On a model crawler's front axle, this part joins the end of the axle tube to the steering knuckle. Dimensions run outward from the centre of the tube's end face.

- Tube end: a 14 mm bore, 4 mm deep, with screw holes for M3 at 11 mm ahead of and behind the centre.
- Drive shaft: 5 mm, through the centre, in a 5 x 10 x 4 mm ball bearing that this part holds.
- Knuckle: 28 mm tall, centred on the axle. It swings 32 degrees each way about an upright axis 17 mm out, on two screws with 4 mm shoulders, 4.8 mm long, that tighten on its ends.
- Load: the truck may land on one wheel with 35 N upward, 48.5 mm out.
- Grit and water.
- 8,000 a year, left and right; one shape for both is preferred.

The knuckle has to be held above and below, so the part is a C with two arms on a flange. It is symmetrical top to bottom, so turned over it serves the other side. PA6-GF30 is moulded to shape, with slides for the kingpin holes.

Each arm is about 4.4 mm thick at the kingpin and leaves 0.14 mm beside the knuckle. The 4.8 mm shoulders are longer than arm and gap together, so tight screws do not clamp the joint. The holes are 4.2 mm.

If one arm takes the whole 35 N, its root 13 mm away sees 455 N mm. The section there is 14.1 x 4.65 mm, which gives 9 MPa. The landing also pulls and pushes the arms with 35 x 31.5 / 32.6 = 34 N. The back of the C is stressed most, where it rises past the flange's round, 9.5 mm above the centre. There the upper arm's lift and push add up to 35 x 15 + 34 x 6.8 = 756 N mm on a section of 14.5 x 4 mm, which gives 20 MPa. Damp PA6-GF30 breaks at about 100 MPa, so it holds.

A 4 mm spigot centres the part in the tube and holds the bearing inside it, so the bearing needs no extra length. The flange is 4 mm thick and takes two screws.

The model, in CadQuery:

```python
"""Carrier. The C that holds a knuckle"""

import math
import cadquery as cq

SIDES = (-1, 1)
DRAFT = 1
PIN_DRAFT = 0.6
CLEAR = 3.2
SEAT_R = 4.98
HOUSING_END = 78
FLANGE_T = 4
SPIGOT_D = 14
HUB_SCREW_X = 11
KINGPIN_Y = 95
KNUCKLE_H = 14
CARRIER_H = 18.5


def polar(r, degrees, about=(0, 0)):
    return about[0] + r * math.cos(math.radians(degrees)), about[1] + r * math.sin(math.radians(degrees))


def belt(workplane, *wheels):
    """The outline of a belt round circles (x, y, r), given anticlockwise."""
    pairs = list(zip(wheels, wheels[1:] + wheels[:1]))
    ways = [math.degrees(math.atan2(b[1] - a[1], b[0] - a[0]) - math.acos((a[2] - b[2]) / math.dist(a[:2], b[:2]))) for a, b in pairs]
    sketch = workplane.moveTo(*polar(wheels[0][2], ways[-1], wheels[0]))
    for k, (a, b) in enumerate(pairs):
        wrap = (ways[k] - ways[k - 1]) % 360
        sketch = sketch.threePointArc(polar(a[2], ways[k - 1] + wrap / 2, a), polar(a[2], ways[k], a))
        sketch = sketch.lineTo(*polar(b[2], ways[k], b))
    return sketch.close()


def spun(profile):
    """Revolves a profile of points (r, y) about the Y axis."""
    return cq.Workplane("XY").polyline(profile).close().revolve(360, (0, 0, 0), (0, 1, 0))


def hub_base():
    """The carrier's flange and spigot: y outward from the tube's end."""
    flange = belt(
        cq.Workplane("ZX"),
        (0, HUB_SCREW_X, 3.6), (-0.01, 0, 9.5), (0, -HUB_SCREW_X, 3.6), (0, 0, 9.5),
    ).extrude(FLANGE_T, taper=DRAFT)
    spigot = spun([(0, -FLANGE_T), (SPIGOT_D / 2 - 0.5, -FLANGE_T), (SPIGOT_D / 2 - 0.12, 0.4 - FLANGE_T), (SPIGOT_D / 2 - 0.08, 0), (0, 0)])
    return flange.union(spigot)


KINGPIN_OFF, KINGPIN_D = KINGPIN_Y - HOUSING_END, 4

gap, tip = KNUCKLE_H + 0.15, KINGPIN_OFF + 5

half = [(0, CARRIER_H + 0.2), (tip, CARRIER_H - 0.05), (tip, gap + 0.05), (FLANGE_T, gap - 0.15)]
c = (
    cq.Workplane("YZ")
    .polyline(half + [(y, -z) for y, z in reversed(half)])
    .close()
    .extrude(10, both=True)
    .edges("|X")
    .filter(lambda e: abs(e.Center().y - FLANGE_T) < 0.1)
    .fillet(2)
)
plan = (
    cq.Workplane("XY")
    .polyline([(-7.5, 0), (7.5, 0), (5, tip), (-5, tip)])
    .close()
    .extrude(20, both=True)
    .edges("|Z and >Y")
    .fillet(4.2)
)
bore = spun([(0, -FLANGE_T), (5.3, -FLANGE_T), (SEAT_R, 0.3 - FLANGE_T), (SEAT_R, 0), (4.2, 0), (4.3, FLANGE_T + 1), (0, FLANGE_T + 1)])
kingpin = cq.Workplane("XY", origin=(0, KINGPIN_OFF, 0)).circle((KINGPIN_D + 0.2) / 2).extrude(30, both=True)

carrier = (
    hub_base()
    .union(c.intersect(plan))
    .cut(bore)
    .cut(kingpin)
    .copyWorkplane(cq.Workplane("ZX"))
    .pushPoints([(0, s * HUB_SCREW_X) for s in SIDES])
    .circle(CLEAR / 2)
    .cutBlind(FLANGE_T, taper=-PIN_DRAFT)
)

result = carrier
```
